Non-slip tip for a walking toy's leg, for hard floors and short carpet.

Datum is the knee, x down the shin. The shin is a two-part shell that ends at x 104, about 10.4 mm wide and 10.8 mm thick. Its end wall, 1.8 mm thick, has a slot 4.4 mm wide and 3.2 mm thick. Behind that wall the shell is hollow, and a 4.5 mm post crosses the hollow at x 97, where it is at least 6.9 mm wide over the slot's thickness. The halves are screwed together round your piece. The ground is at x 111.8 on the shin's axis, and in standing the shin leans 13° from upright, its foot outward.

Each foot carries up to 9 N and may be dragged sideways with 21 N. Children will pull at it, so it must not come off. There are six on a toy, 1.2 million a year.

Grip asks for rubber, and being pulled at asks for a hold that doesn't rely on glue. A TPE moulding does both: soft enough to grip, and, in a strong grade, tough enough to be trapped by its own tongue.

The tongue is 4.2 mm wide and 3.2 mm thick, so it fills the slot when the halves close. It ends in a 6.4 mm eye, wider than the slot. The eye's hole is 4.5 mm like the post, so it sits with hardly any play.

That leaves the eye a rim of only 0.95 mm on each side of the post, 2 × 0.95 × 3.2 = 6.1 mm² in all. The 90 N pull of EN 71-1's tension test puts 15 MPa on it, and a common styrene TPE tears at 5 to 10 MPa, so in such a grade a child could pull the foot off. The material is therefore a polyurethane TPE (TPU) of about 85 Shore A, with a tensile strength of at least 30 MPa, twice what the pull puts on the rim. Its granules must be dried before moulding, as damp ones cost it strength.

The body continues the shin's outline from x 104, 10.4 mm wide and as thick, and narrows to 8 mm at the ground. Its end is cut 13° off square, so the sole lies level across the shin's width when the toy stands; cut square, it would stand on one edge. Across its thickness the sole isn't flat: the mould's 9° draft slopes it up from the parting line, by 0.8 mm at each side, so the foot touches down on a low ridge, which the load squashes into a strip. The sole's corners are rounded to 2.6 mm. Turned over, the piece still fits but its sole slants the wrong way, so assembly has to check this.

CAD program (build123d, mm):

```python
"""Foot. The rubber tip, trapped between the shin's halves. Of TPU, about 85 Shore A, tensile strength at least 30 MPa."""

import math
from build123d import *

DRAFT = 1.0
HIP_Z = 93
KNEE, FOOT_TIP = (70, 16), (95, -HIP_Z)
WEB_HALF = 1.6
SHIN = [(6, -7), (19, -10.5), (60, -7.6), (100, -5.6), (104, -5.2), (104, 5.2), (100, 5.6), (60, 7.2), (20, 9.2), (2, 9.8)]  # along the shin from the knee, and across it
FOOT_SCREW_AT = 97


def bearing(a, b):
    """The direction from a to b, in degrees."""
    return math.degrees(math.atan2(b[1] - a[1], b[0] - a[0]))


def lean(height, draft=DRAFT):
    return abs(height) * math.tan(math.radians(draft))


def cut(*tools):
    add(list(tools), mode=Mode.SUBTRACT)


def post(at, d, z0, z1, draft=DRAFT, plane=Plane.XY):
    """A round post or hole, d across at z0, that tapers toward z1."""
    base = Plane((*at, z0), x_dir=(1, 0, 0), z_dir=(0, 0, z1 - z0))
    solid = Solid.make_cone(d / 2, d / 2 - lean(z1 - z0, draft), abs(z1 - z0), base) if draft else Solid.make_cylinder(d / 2, abs(z1 - z0), base)
    return solid.moved(plane.location)


def hole(at, d, z0, z1, plane=Plane.XY):
    return post(at, d, z0, z1, 0, plane)


def inset(points, by):
    """The polygon with each side moved inward."""
    ring = list(zip(points[-1:] + points[:-1], points, points[1:] + points[:1]))
    hand = math.copysign(1, sum(a[0] * b[1] - b[0] * a[1] for a, b, _ in ring))
    out = []
    for a, b, c in ring:
        n, m = (Vector(p[1] - q[1], q[0] - p[0]).normalized() * hand for p, q in ((a, b), (b, c)))
        step = (n + m) * (by / (1 + n.dot(m)))
        out.append((b[0] + step.X, b[1] + step.Y, *b[2:]))
    return out


def contour(points, z, by):
    """The edges of an outline at height z through (x, y) or (x, y, corner radius), moved inward by `by`."""
    points = inset(list(points), by)
    ring = list(zip(points[-1:] + points[:-1], points, points[1:] + points[:1]))
    hand = sum(a[0] * b[1] - b[0] * a[1] for a, b, _ in ring)
    corners, edges = [], []
    for a, b, c in ring:
        p = Vector(b[0], b[1], z)
        u, v = ((Vector(q[0], q[1], z) - p).normalized() for q in (a, c))
        if len(b) < 3:
            corners.append((p,))
            continue
        r, half = max(b[2] + by * math.copysign(1, hand * u.cross(v).Z), 0.1), math.radians(u.get_angle(v)) / 2
        corners.append((p + u * (r / math.tan(half)), p + (u + v).normalized() * (r / math.sin(half) - r), p + v * (r / math.tan(half))))
    for this, following in zip(corners, corners[1:] + corners[:1]):
        edges += [Edge.make_three_point_arc(*this)] if len(this) > 1 else []
        edges.append(Edge.make_line(this[-1], following[0]))
    return edges


def slab(points, z0, z1, draft=DRAFT, by=0.0, plane=Plane.XY):
    """A drafted extrusion: the outline, moved inward by `by`, lies at z0 and tapers toward z1."""
    foot, top = contour(points, z0, by), contour(points, z1, by + lean(z1 - z0, draft))
    if not draft:
        return Solid.extrude(Face(Wire(foot)), (0, 0, z1 - z0)).moved(plane.location)
    sides = [Face(Wire.make_polygon([a @ 0, a @ 1, b @ 1, b @ 0])) if a.geom_type == GeomType.LINE else Face.make_surface_from_curves(a, b) for a, b in zip(foot, top)]
    return Solid(Shell([Face(Wire(foot)), Face(Wire(top)), *sides])).fix().moved(plane.location)


def rect(x0, y0, x1, y1, *radius):
    return [(x0, y0, *radius), (x1, y0, *radius), (x1, y1, *radius), (x0, y1, *radius)]


SHIN_WAY, SHIN_LONG = bearing(KNEE, FOOT_TIP), math.dist(KNEE, FOOT_TIP)

start, tip = SHIN[4][0], SHIN_LONG
with BuildPart() as foot:
    add(slab([(start, -SHIN[5][1]), *((tip - y / math.tan(math.radians(SHIN_WAY)), y, 2.6) for y in (-4, 4)), (start, SHIN[5][1])], 0, 5.2, 9))
    add([slab(rect(FOOT_SCREW_AT + 1, -2.1, start + 1, 2.1), 0, WEB_HALF), post((FOOT_SCREW_AT, 0), 6.4, 0, WEB_HALF)])
    cut(hole((FOOT_SCREW_AT, 0), 4.5, -1, 3))
    mirror(about=Plane.XY)

result = foot.part
```
